Sixteen a year are needed of a small support that stops a hanging cargo pod from swaying under its pylon.

Datum: the pod's axis, x outboard, y up.
- Below it is the pod, an ABS tube of 245 mm outside radius, to which it stays attached when the pod drops away.
- Above it, from x = -160 to -40, is the edge of a 20 mm thick aluminium rib, hollowed to a 260 mm radius about x = -25, y = 0.
- From x = -40 to +40 there is the underside of a beam, flat at y = 260, with corners rounded to 12 mm.
- The pod may shift 3 mm either way along its length as it warms or cools.
- With the vehicle slung 10 degrees off level, one support can see 2.5 kN.
- The pod must come away straight down, under water, without sticking.

The part fills a tapering gap between a round pod and a hollow that isn't concentric with it. I rout it from an ABS slab, so it can be bonded to the ABS tube and won't corrode against the aluminium rib.

The lower face has a radius of 245.05 mm, which leaves a thin bond line. The back follows the 260 mm hollow inboard and runs flat at y = 260 under the beam. It is 15 mm thick at the crown and grows inboard.

It reaches from x = -160 to +30, so it bears on both sides of the pod's crown and resists sway either way. If 2.5 kN lands on the outer 18 mm of the beam's flat, the pressure is 3.5 MPa, which ABS bears easily.

The length along the pod is 40 mm. The 20 mm rib then stays fully on it through the 3 mm of movement. Nothing hooks over the rib, so the pod drops freely.

The model, in build123d:

```python
"""Pod saddle. From the pod's axis, with x outboard; its back is the pylon's cradle."""

from build123d import *

PYLON_UNDER = -290
PYLON_Y = 1000
POD_Y = 960
POD_Z = -550
POD_R = 245
SADDLE_L = 40
SADDLE_FOOT = 800
CRADLE_R, CRADLE_IN = PYLON_UNDER - POD_Z, 25  # the hollow under the pylon, and how far inboard of the pod's axis its centre lies

with BuildPart() as saddle:
    with BuildSketch():
        with Locations((-CRADLE_IN, 0)):
            Circle(CRADLE_R)
            Rectangle(100, CRADLE_R, align=Align.MIN)
        with Locations((SADDLE_FOOT - POD_Y, 0)):
            Rectangle(PYLON_Y - SADDLE_FOOT - 10, CRADLE_R, align=Align.MIN, mode=Mode.INTERSECT)
        Circle(POD_R + 0.05, mode=Mode.SUBTRACT)
    extrude(amount=SADDLE_L / 2, both=True)

result = saddle.part
```
